- Locks a faucet's mandrel in a robot's gripper, and must keep it locked when the air fails.
- Datum: the mandrel's axis, z = 0; the jaw moves along z.
- Mandrel: 25 mm shank of alloy steel with a 13.5 mm cross hole. The hole's rear wall lies 4.6 mm behind the jaw's axis at z = 1 and leans back by 6° going up.
- The jaw presses on that wall and draws the mandrel home.
- Guide: hardened bush, 20 mm bore, from z = 14 to 50.
- Drive: an air cylinder's 16 mm rod with an M10 inside thread 16 mm deep. Its end stands at z = 46 when gripping and rises 13 mm to release. Push 1,870 N.
- The released jaw must leave the shank free to slide out.
- Grinding dust; many cycles a shift. 1,500 a year.

The jaw rubs in a bush and wedges against alloy steel, so it is turned from 16MnCr5, case-hardened, and ground where it runs.

Its tip is a cone with 6° flanks, from 9.2 mm across at z = 1 to 13.2 mm at z = 20. The rear flank then lies along the leaning wall, while the front stays clear of the hole. At 6° the wedge holds without air if friction on flank and guide exceeds about 0.032 each. The wall presses on the jaw about 15 mm below its guided length, so the two ends of that length together bear about 2.3 times the side force. This lets so little friction hold the wedge (0.105 / 3.3), but costs pull: with 0.1 on both, 1,870 N draws the mandrel in with about 4.3 kN.

That force also pushes the jaw sideways, so a 19.96 mm body guides it over about 23 mm in the bush when it grips. Raised by 13 mm, the tip stands at z = 14, 1.5 mm above the shank.

An M10 stud, 14 mm long, screws into the rod until the jaw's shoulder meets the rod's end. A 3 mm relief groove at the shoulder lets the thread run out, so the faces seat fully.

CAD program (build123d, mm):

```python
"""Jaw."""

import math
from build123d import *

SLIP = 0.04  # comes off a spigot
RELIEF = (2.3, 3)  # DIN 76, pitch 1.5: off the diameter, width
LEAD_IN = 0.5
RAMP_ANGLE = 30
AIR_THREAD = 9.73  # G1/8
PITCH = {3: 0.5, 4: 0.7, 5: 0.8, 6: 1, 8: 1.25, AIR_THREAD: 0.907, 10: 1.5, 12: 1.75, 16: 1.5, 20: 1.5, 25: 1.5}
TAP_DRILL = {3: 2.5, 4: 3.3, 5: 4.2, 6: 5, 8: 6.8, AIR_THREAD: 8.8, 10: 8.5, 12: 10.2, 16: 14.5, 25: 23.5}
GAUGE_PIN = 4


def polar(radius, angle, centre=(0, 0)):
    return centre[0] + radius * math.cos(math.radians(angle)), centre[1] + radius * math.sin(math.radians(angle))


CHUCK_TOP = 67
JAW = 20
JAW_LIFT = 13
JAW_TAPER = 6


def point(side, level, spot=(0, 0)):
    u, v = spot
    return Vector({"X": (level, u, v), "Y": (u, level, v), "Z": (u, v, level)}[side[-1]])


def sign(side):
    return -1 if side[0] == "-" else 1


def seat(side, level, spot=(0, 0), turn=0):
    """A place on a face, with z out of the face."""
    return Location(Plane(point(side, level, spot), point(side, 0, (1, 0)), point(side, sign(side)))) * Rot(0, 0, turn)


def tangents(circles, inset=0):
    """For each corner circle: where the outline meets it, its middle, and where it leaves."""
    circles = [(u, v, r - inset) for u, v, r in circles]
    normals = [math.degrees(math.atan2(b[1] - a[1], b[0] - a[0]) - math.acos((a[2] - b[2]) / math.dist(a[:2], b[:2]))) for a, b in zip(circles, circles[1:] + circles[:1])]
    arcs = []
    for k, (u, v, r) in enumerate(circles):
        turn = (normals[k] - normals[k - 1]) % 360 - 360 * (r < 0)
        arcs.append([polar(r, normals[k - 1] + turn * share, (u, v)) for share in (0, 0.5, 1)])
    return arcs


def outline(circles, inset=0, axis="Z", level=0):
    if len(circles) == 1:
        return Face(Wire.make_circle(circles[0][2] - inset, Plane(seat(axis, level, circles[0][:2]))))
    arcs = [[point(axis, level, p) for p in arc] for arc in tangents(circles, inset)]
    return Face(Wire([edge for a, b in zip(arcs, arcs[1:] + arcs[:1]) for edge in (Edge.make_three_point_arc(*a), Edge.make_line(a[2], b[0]))]))


def block(axis, circles, start, end, inset=0, draft=0, edge=0, root=0):
    """An outline drawn from start to end; it narrows by draft, and is rounded by edge at the end and by root at the start."""
    way = point(axis, math.copysign(1, end - start))
    with BuildPart() as body:
        sketch = outline(circles, inset, axis, start)
        extrude(sketch if sketch.normal_at().dot(way) > 0 else -sketch, abs(end - start), taper=draft)
        for radius, index in ((edge, -1), (root, 0)):
            if radius:
                fillet(body.faces().sort_by(Axis((0, 0, 0), way))[index].edges(), radius)
    return body.part


def turned(axis, profile, centre=(0, 0)):
    """A body of revolution from corners (diameter, level), or (diameter, level, radius)."""
    with BuildPart() as body:
        with BuildSketch(Plane.XZ) as section:
            Polygon(*[(p[0] / 2, p[1]) for p in profile], align=None)
            for d, level, radius in (p for p in profile if len(p) == 3):
                fillet(section.vertices().sort_by_distance((d / 2, level, 0))[0], radius)
        revolve(axis=Axis.Z)
    return body.part.moved(seat(axis, 0, centre))


def sleeve(bore, outside, start, end):
    return [(bore, start), (outside, start), (outside, end), (bore, end)]


def drill_depth(cut):
    return min(cut.deepest, cut.depth + {"tap": 3 * PITCH.get(cut.d, 0), "ream": 0.35 if cut.d == GAUGE_PIN else 2, "drill": 0}[cut.kind])


def drill_size(cut):
    return {"tap": TAP_DRILL.get(cut.d), "ream": cut.d - (0.2 if cut.d < 13 else 0.5), "drill": cut.d}[cut.kind]


def drill_point(d):
    return d / 2 * math.tan(math.radians(20))


def hole_profile(cut):
    if cut.kind == "spot":
        return sleeve(0, cut.d, 0, cut.depth)
    long, wide = (cut.ramp, cut.ramp * math.tan(math.radians(RAMP_ANGLE))) if cut.ramp else (LEAD_IN, LEAD_IN)
    mouth = [(cut.d, -long), (cut.d + 2 * wide, 0), (0, 0)] if cut.kind in ("bore", "ream") else [(cut.d, 0), (0, 0)]
    if cut.kind == "bore":
        return [(0, -cut.depth), (cut.d, -cut.depth), *mouth]
    d, deep = drill_size(cut), drill_depth(cut)
    step = [] if cut.kind == "drill" else [(d, -cut.depth), (cut.d, -cut.depth)]
    return [(0, -deep - drill_point(d)), (d, -deep), *step, *mouth]


def hollows(cut):
    if cut.kind == "slot":
        ends = [(*spot, cut.d / 2) for spot in cut.spots]
        floor, mouth = (cut.level - sign(cut.side) * depth for depth in (cut.depth, LEAD_IN))
        return [block(cut.side, ends, mouth, floor) + block(cut.side, ends, cut.level, mouth, inset=-LEAD_IN, draft=45)]
    hole = turned("Z", hole_profile(cut))
    return [hole.moved(seat(cut.side, cut.level, spot)) for spot in cut.spots]


def machine(cuts):
    """Cuts the holes into the part that is being built."""
    add([hollow for cut in cuts for hollow in hollows(cut)], mode=Mode.SUBTRACT)


JAW_TOP, JAW_TIP, JAW_NECK, JAW_POINT, FLANK = CHUCK_TOP - 8 - JAW_LIFT, 1, 20, 9.2, math.tan(math.radians(JAW_TAPER))
JAW_SECTION = [
    (0, JAW_TIP), (JAW_POINT, JAW_TIP), (JAW_POINT + 2 * (JAW_NECK - JAW_TIP) * FLANK, JAW_NECK), (JAW - SLIP, JAW_NECK + 2), (JAW - SLIP, JAW_TOP - LEAD_IN), (JAW - 1, JAW_TOP),
    (10, JAW_TOP), (10, JAW_TOP + 13), (8, JAW_TOP + 14), (0, JAW_TOP + 14),
]


def thread_relief(d, shoulder):
    return turned("Z", sleeve(d - RELIEF[0], d + 1, shoulder, shoulder + RELIEF[1]))


section = JAW_SECTION
cuts = ()
less = [thread_relief(10, JAW_TOP)]

with BuildPart() as part:
    add(turned("Z", section))
    if cuts:
        machine(cuts)
    if less:
        add(less, mode=Mode.SUBTRACT)

result = part.part
```
